The lift motors of a drone sit in notches cut into thin boom tubes. Each notch needs stiffening from inside, and the motor's mount needs something to screw into.

Datum: the tube's axis under the motor, with z towards the motor, x across and y along the tube.

- Tube: aluminium, bore 55.35 mm, wall 0.9 mm. The notch removes everything above z = 18 within a 69 mm circle.
- Four M3 x 12 screws come in along x, two from each side, at y = ±10 and z = 12.5. Their heads seat at x = ±31.5.
- A motor controller 28 mm wide hangs in the notch from z = 18 to z = 9 and must come out upwards. Cables pass below it.
- Thrust is 70 N along z, either way, and motor torque 2.2 N m.
- The part goes in from the tube's end.
- Eight to an aircraft; 1,200 a year.

The screws need depth and the wall needs support, yet the middle must stay open for controller and cables. All of that fits one constant section. At 1,200 a year, or 90 m of bar, an extrusion die pays. Each piece is sawn to 75 mm, then drilled and tapped.

The section is a ring open at the top, with a 1.2 mm wall and an outside radius 0.1 mm under the tube's bore, for adhesive. It doubles the wall that the notch weakens. The notch's edges run 53 mm along the tube, so 44 mm of liner would hold the screws but stop over 4 mm short of each corner, where the stress peaks. At 75 mm it reaches 10 mm past each corner and covers the notch's whole 69 mm. Above z = 4.2 each side thickens into a pad 6 mm deep, in which the M3 screws hold over 5 mm. Thrust puts 70/4 = 17.5 N on each screw. The motor's torque, taken 25 mm from its axis, adds 2200/(4 × 25) = 22 N at right angles to that. Together they make 28 N, which is little for an M3 screw.

The pads stand 37 mm apart, so the 28 mm controller passes with 4.5 mm to spare on each side. The top ends at z = 17.7, 0.3 mm under the notch's edge, where it cannot hold the motor's mount off its seat. The mount's own screws locate the liner while the adhesive cures.

The model, in build123d:

```python
"""Liner.  The screws of the motor's mount go into it, and locate it while the adhesive cures."""

from build123d import *

BOOM_D, BOOM_WALL = 57.15, 0.9
BORE_R = BOOM_D / 2 - BOOM_WALL
SADDLE_Z = 18
EAR_X = 31.5
EAR_Z = 7.5
EAR_SCREWS = 20
EAR_SCREW_Z = 12.5
LINER_L = 75  # past the corners of the notch, which is 69 long
LINER_WALL = 1.2
LINER_PAD_X = 18.5


def aim(point, direction):
    """A place whose z axis points along a direction."""
    return Location(Plane(origin=point, z_dir=direction))


EAR_SCREW_SPOTS = [aim((k * EAR_X, j * EAR_SCREWS / 2, EAR_SCREW_Z), (k, 0, 0)) for k in (-1, 1) for j in (-1, 1)]

outer = BORE_R - 0.1
with BuildPart() as liner:
    with BuildSketch(Plane.XZ):
        Circle(outer)
        Circle(outer - LINER_WALL, mode=Mode.SUBTRACT)
        for k in (-1, 1):
            pad = [(k * LINER_PAD_X, EAR_Z), (k * outer, EAR_Z - 4), (k * outer, SADDLE_Z), (k * LINER_PAD_X, SADDLE_Z)]
            Polygon(*pad[::k], align=None)
        Circle(outer, mode=Mode.INTERSECT)
        with Locations((0, SADDLE_Z - 0.3)):
            Rectangle(BOOM_D, BOOM_D, align=(Align.CENTER, Align.MAX), mode=Mode.INTERSECT)
    extrude(amount=LINER_L / 2, both=True)
    with Locations(*EAR_SCREW_SPOTS):
        Hole(3 / 2, EAR_X)  # M3

result = liner.part
```
